A reagent unit slides backward onto a titrator's docking plate. One of these on each side keeps it from lifting and clicks it home. One design must serve both sides; 4,000 a year.

x is from the centre line, y from the base's front wall, z from the deck.
- Plate: neck side at x 37, flange to x 41, flange underside at z 6.4, front edge at y 72.
- Neck notch: 3 mm radius centred at (38.7, 150.9), flanks 30 degrees to the slide.
- Unit: M3 bosses at (50, 82) and (50, 190), faces at z 6. Room to x 69.
- A storage tube's 6 mm peg stands at (53, 108), 1.5 mm long.
- A coil spring, 6 mm outside and 4.4 inside, 11.5 long when fitted, gives 15 N along x at y 150, and 3.7 N less for each mm that it lengthens.

At home the latch presses on the notch's front flank, 1 mm short of its floor, to draw the unit back. Side play is 0.4 mm. Reagent may drip on it.

The latch needs a springy metal that stands reagent, so I cut the runner from 1.5 mm stainless spring steel 301. It is flat and has no countersinks, so turned over it serves the other side. Its edges are broken by tumbling.

Against the bosses it lies from z 4.5 to 6, which leaves 0.4 mm under the flange. The inner edge at x 37.4 gives 3.6 mm of overlap. At the rear, which enters first, that edge tapers back by 2 mm over 8.

The latch is a finger 2 mm wide and 48 mm long, with a nose of 3 mm radius that reaches 0.8 mm into the neck's line. A 30 degree ramp lifts it over the plate's front corner. Its stiffness is 5.2 N/mm. It bends most when the unit is off and the coil spring pushes it inward, by 15 / (5.2 + 3.7) = 1.7 mm: 3 × 193,000 × 1.7 × 1 / 48² = 430 MPa, which this steel takes.

The coil spring lies in a window, on a tongue 4 mm wide at each end, so it needs no other part. A 6.4 mm hole takes the tube's peg.

CAD program (FreeCAD, mm):

```python
"""Runner."""

import math

import FreeCAD as App
import Part
from FreeCAD import Vector

CLEAR_M3 = 3.4
DOCK_W = 82
DOCK_NECK_W = 74
RUNNER_PLAY = 0.4  # beside the plate's neck
LATCH_Y = 150
LATCH_R = 3
LATCH_CATCH = 0.8
LATCH_FLANK = 30
FINGER_W = 2
FINGER_L = 48
FINGER_SLIT = 2.5
LATCH_X = DOCK_NECK_W / 2 - LATCH_CATCH + LATCH_R
LATCH_SPRING = {"wire": 0.8, "outer": 6, "active_coils": 7, "free_length": 15.6, "fitted_length": 11.5}
LATCH_SPRING_X, LATCH_WINDOW, LATCH_TONGUE = DOCK_W / 2 + 2.5, 7, (2, 4)  # the spring lies in a window of the runner, on a tongue at each end: long and wide
STORE_AT = [(-53, 108), (53, 108)]
STORE_PEG_D = 6
RUNNER_T = 1.5
RUNNER_X = (DOCK_NECK_W / 2 + RUNNER_PLAY, 62)
RUNNER_Y = (73, 215)
RUNNER_SCREWS = [(50, 82), (50, 190)]


def sin(degrees):
    return math.sin(math.radians(degrees))


def cos(degrees):
    return math.cos(math.radians(degrees))


def tan(degrees):
    return math.tan(math.radians(degrees))


def polygon(points):
    return Part.makePolygon([Vector(x, y, 0) for x, y in points])


def plate(wire):
    return Part.Face(wire).extrude(Vector(0, 0, RUNNER_T))


def rectangle(x0, x1, y0, y1):
    return Part.makeBox(x1 - x0, y1 - y0, RUNNER_T, Vector(x0, y0, 0))


def make_runner():
    """A strip that runs under the docking plate's edge; its sprung finger clicks into the notch there.

    x and y are the brief's; z = 0 is the strip's underside, 4.5 above the deck.
    """
    (inner, outer), (front, rear), (tongue_l, tongue_w) = RUNNER_X, RUNNER_Y, LATCH_TONGUE
    back, root, seat, half = inner + FINGER_W, LATCH_Y - FINGER_L, LATCH_SPRING_X + LATCH_SPRING["fitted_length"], LATCH_SPRING["outer"] / 2
    ramp = (LATCH_X - LATCH_R * cos(LATCH_FLANK), LATCH_Y + LATCH_R * sin(LATCH_FLANK))  # it leaves the nose here, and meets the plate's front corner first
    tip = ramp[1] + (back - ramp[0]) / tan(LATCH_FLANK)

    runner = plate(polygon([(inner, front), (outer, front), (outer, rear), (inner + 2, rear), (inner, rear - 8), (inner, front)]))
    runner = runner.cut([
        rectangle(back, back + FINGER_SLIT, root, LATCH_Y),
        rectangle(inner, LATCH_SPRING_X + FINGER_SLIT, LATCH_Y - LATCH_WINDOW / 2 - 1, tip + 1.5),
        rectangle(back, seat, LATCH_Y - LATCH_WINDOW / 2, LATCH_Y + LATCH_WINDOW / 2),
    ])

    finger = rectangle(inner, back, root, LATCH_Y)
    flanks = polygon([(LATCH_X, LATCH_Y - LATCH_R), (LATCH_SPRING_X, LATCH_Y - half), (LATCH_SPRING_X, LATCH_Y + half), (back + 1, tip), (back, tip), ramp])
    nose = Part.Arc(Vector(*ramp, 0), Vector(LATCH_X - LATCH_R, LATCH_Y, 0), Vector(LATCH_X, LATCH_Y - LATCH_R, 0))
    latch = plate(Part.Wire(flanks.Edges + [nose.toShape()]))
    tongues = [rectangle(x, x + tongue_l, LATCH_Y - tongue_w / 2, LATCH_Y + tongue_w / 2) for x in (LATCH_SPRING_X, seat - tongue_l)]
    runner = runner.fuse([finger, latch] + tongues)

    holes = [Part.makeCylinder(CLEAR_M3 / 2, RUNNER_T, Vector(x, y, 0)) for x, y in RUNNER_SCREWS]
    holes.append(Part.makeCylinder(STORE_PEG_D / 2 + 0.2, RUNNER_T, Vector(*STORE_AT[1], 0)))
    return runner.cut(holes).removeSplitter()


result = make_runner()
Part.show(result)
```
